The carriage of a milling robot pulls an energy chain that runs beside its track. This part joins the two. Make 500 a year.

Datum: x from the track's middle, y along the track, z = 0 at the carriage's top face.

- Carriage: ends at y = 485; four M10 threads at x = 295 and 360, y = 385 and 465.
- Chain bracket: hangs below, its top at z = 0, with four M8 threads at x = 493 and 567, y = 540 and 590.
- The chain weighs on the bracket with about 110 N, and pulls with some 450 N if the carriage hits its buffers.
- At the end of travel a post stands behind the carriage, from y = 490 on, out to x = 344 and up to z = 5. It must not be touched.
- A clamp for a 42 mm cable bundle, on an M8 stud 10 mm long, belongs near x = 330, y = 425.

Carriage and bracket meet this part at the same level, so a flat plate does the job with no bends. It is 12 mm mild steel, cut by laser, drilled in a jig and painted.

The post decides the outline. It rises 5 mm above the plate's underside, so the arm has to go round it. Behind the carriage's edge the plate keeps outside x = 375, which leaves about 30 mm beside the post. From there it runs out diagonally to the bracket, with 30 mm radii where it bends.

The loads are small: 110 N on an overhang of about 200 mm and some 100 mm of width bends it by about 0.1 mm. The thickness comes from the cable clamp, whose M8 stud gets a thread through the full 12 mm. The M10 holes are cut with the outline.

CAD program (build123d, mm):

```python
"""Towing arm. The carriage's top face, z = 0 in the brief, lies at z = 400 here; x and y are the same."""

import math
from dataclasses import dataclass, replace
from build123d import *

CUT = Mode.SUBTRACT
ASIDE = Mode.PRIVATE
PITCH = {3: 0.5, 4: 0.7, 5: 0.8, 6: 1, 8: 1.25, 10: 1.5, 12: 1.75, 16: 2, 20: 2.5, 24: 3}
CLEARANCE = {3: 3.4, 4: 4.5, 5: 5.5, 6: 6.6, 8: 9, 10: 11, 12: 13.5, 16: 17.5, 24: 25}
HEAD = {3: 5.5, 4: 7, 5: 8.5, 6: 10, 8: 13, 10: 16, 12: 18, 16: 24, 24: 36}  # ISO 4762
CENTRE = (0, 0)


def spot(way, at, level):
    """The point that lies at a level along an axis; at gives the two other coordinates in their order."""
    point = list(at)
    point.insert("XYZ".index(way[-1]), level)
    return Vector(*point)


def sense(way):
    return -1 if way[0] == "-" else 1


def heading(way):
    return spot(way, CENTRE, sense(way))


def grid(us, vs):
    return [(u, v) for u in us for v in vs]


@dataclass(frozen=True)
class Holes:
    """Like holes that start at a level, on a face that looks toward way."""

    way: str
    at: list
    level: float
    kind: str  # tap, clear, drill or ream
    size: float
    depth: float
    through: bool = False
    sink: float = 0  # height of the counterbore above the level
    sink_d: float = 0
    fine: float = 0  # pitch, if not coarse

    @property
    def pitch(self):
        return self.fine or PITCH[self.size]

    @property
    def d(self):
        return CLEARANCE[self.size] if self.kind == "clear" else self.size

    @property
    def drill_d(self):
        return round(self.d - (self.pitch if self.kind == "tap" else 0.2 if self.kind == "ream" else 0), 2)

    @property
    def drill_depth(self):
        return self.depth + (0 if self.through else 2.5 * self.pitch if self.kind == "tap" else 0.6 if self.kind == "ream" else 0)

    @property
    def counterbore(self):
        return self.sink_d or math.ceil(HEAD[self.size]) + 2

    def passing(self, level, depth, sink=0):
        """The clearance holes of the piece that is screwed down on these threads."""
        return replace(self, kind="clear", level=level, depth=depth, through=True, sink=sink, sink_d=0)


def corners(points):
    """An outline through corners (u, v) or (u, v, radius): for each, where its arc starts, passes and ends."""
    path = []
    for before, here, after in zip(points[-1:] + points[:-1], points, points[1:] + points[:1]):
        p = complex(*here[:2])
        if len(here) == 2:
            path.append((p, None, p))
            continue
        a, b = ((q - p) / abs(q - p) for q in (complex(*before[:2]), complex(*after[:2])))
        half = math.acos((a * b.conjugate()).real) / 2
        leg = here[2] / math.tan(half)
        path.append((p + a * leg, p + (a + b) / abs(a + b) * here[2] * (1 / math.sin(half) - 1), p + b * leg))
    return path


def sketch(axis, path, level):
    point = lambda p: spot(axis, (p.real, p.imag), level)
    lines = []
    for (start, middle, end), (following, _, _) in zip(path, path[1:] + path[:1]):
        if middle is not None:
            lines.append(Edge.make_three_point_arc(point(start), point(middle), point(end)))
        if abs(following - end) > 1e-6:
            lines.append(Edge.make_line(point(end), point(following)))
    return Face(Wire(lines))


def pad(axis, path, start, end, mode=Mode.ADD, draft=0, edge=0, foot=0):
    """Extrudes an outline from one level to another; edge and foot round its far and near rim."""
    face, run = sketch(axis, path, start), spot(axis, CENTRE, end - start)
    if face.normal_at().dot(run) < 0:
        face = sketch(axis, [arc[::-1] for arc in path[::-1]], start)
    solid = Solid.extrude_taper(face, run, draft) if draft else Solid.extrude(face, run)
    for radius, side in ((edge, -1), (foot, 0)):
        if radius:
            solid = solid.fillet(radius, solid.edges().group_by(Axis((0, 0, 0), run))[side])
    if mode != ASIDE:
        add(solid, mode=mode)
    return solid


def spun(axis, profile, at=(CENTRE,), mode=Mode.ADD):
    """Revolves a profile of (radius, level) or (radius, level, fillet) about an axis, at each place."""
    solid = Solid.revolve(sketch("Y", corners(profile), 0), 360, Axis.Z)
    solids = [solid.moved(Plane(spot(axis, place, 0), z_dir=heading(axis)).location) for place in at]
    if mode != ASIDE:
        add(solids, mode=mode)
    return solids[0]


def rod(axis, d, start, end, at=(CENTRE,), mode=Mode.ADD, bore=0):
    return spun(axis, [(bore / 2, start), (d / 2, start), (d / 2, end), (bore / 2, end)], at, mode)


def drill(*patterns):
    for h in patterns:
        r, core = h.d / 2, h.drill_d / 2
        profile = [(0, h.sink), (h.counterbore / 2, h.sink), (h.counterbore / 2, 0), (r, 0)] if h.sink else [(0, 1), (r, 1)]
        if h.through:
            profile += [(r, -h.depth - 1), (0, -h.depth - 1)]
        else:
            profile += [*{"tap": [(r, -h.depth), (core, -h.depth)], "ream": [(r, -h.drill_depth)]}.get(h.kind, []), (core, -h.drill_depth), (0, -h.drill_depth - 0.6 * core)]
        spun(h.way[-1], [(radius, h.level + sense(h.way) * z) for radius, z in profile], h.at, CUT)


DECK_TOP = 400
DECK = 30  # over the carriage's side plates
DECK_REBATE = 4
DECK_THICK = DECK + DECK_REBATE
DECK_REAR = 485
CHAIN_X = 530  # middle of the energy chain
LINK_PITCH = 100
LINK_OUTSIDE = (82, 64)
CHAIN_LINKS = (11, 5, 12)  # in the trough, in the bend and in the upper run
CHAIN_RADIUS = LINK_PITCH / 2 / math.sin(math.pi / 2 / CHAIN_LINKS[1])
TROUGH = 2
CHAIN_FIXED = (CHAIN_X, 740, TROUGH + LINK_OUTSIDE[1] / 2)  # the first pin
CHAIN_LAST_PIN = (CHAIN_FIXED[1] + LINK_PITCH * (CHAIN_LINKS[0] - CHAIN_LINKS[2]), CHAIN_FIXED[2] + 2 * CHAIN_RADIUS)
CHAIN_MOVING = (CHAIN_X, CHAIN_LAST_PIN[0] - 75, CHAIN_LAST_PIN[1])  # the strain relief
CHAIN_ARM_OUTLINE = [(275, 365, 10), (440, 365, 30), (580, 505, 30), (580, 610, 10), (470, 610, 30), (375, 535, 30), (375, DECK_REAR - 3, 15), (275, DECK_REAR - 3, 10)]  # passes the end stop
CHAIN_ARM_THREADS = Holes("+Z", grid((295, 360), (385, 465)), DECK_TOP, "tap", 10, DECK_THICK, True)


@dataclass(frozen=True)
class Plate:
    """A flat piece: its outline, the windows and round holes that are cut with it, and the holes that are drilled."""

    axis: str
    outline: list
    level: float
    thickness: float
    windows: tuple = ()
    cut: tuple = ()
    drilled: tuple = ()


CHAIN_TOP_THREADS = Holes("+Z", grid((CHAIN_X - 37, CHAIN_X + 37), (CHAIN_MOVING[1] - 25, CHAIN_MOVING[1] + 25)), DECK_TOP, "tap", 8, 18)
CHAIN_CLAMP_THREAD = Holes("+Z", [(330, 425)], DECK_TOP + 12, "tap", 8, 12, True)
CHAIN_ARM = Plate("Z", corners(CHAIN_ARM_OUTLINE), DECK_TOP, 12, cut=((CLEARANCE[10], CHAIN_ARM_THREADS.at),), drilled=(CHAIN_TOP_THREADS.passing(DECK_TOP + 12, 12), CHAIN_CLAMP_THREAD))
plate = CHAIN_ARM

with BuildPart() as piece:
    pad(plate.axis, plate.outline, plate.level, plate.level + plate.thickness)
    for window in plate.windows:
        pad(plate.axis, window, plate.level, plate.level + plate.thickness, CUT)
    for d, places in plate.cut:
        rod(plate.axis, d, plate.level, plate.level + plate.thickness, places, CUT)
    drill(*plate.drilled)

result = piece.part
```
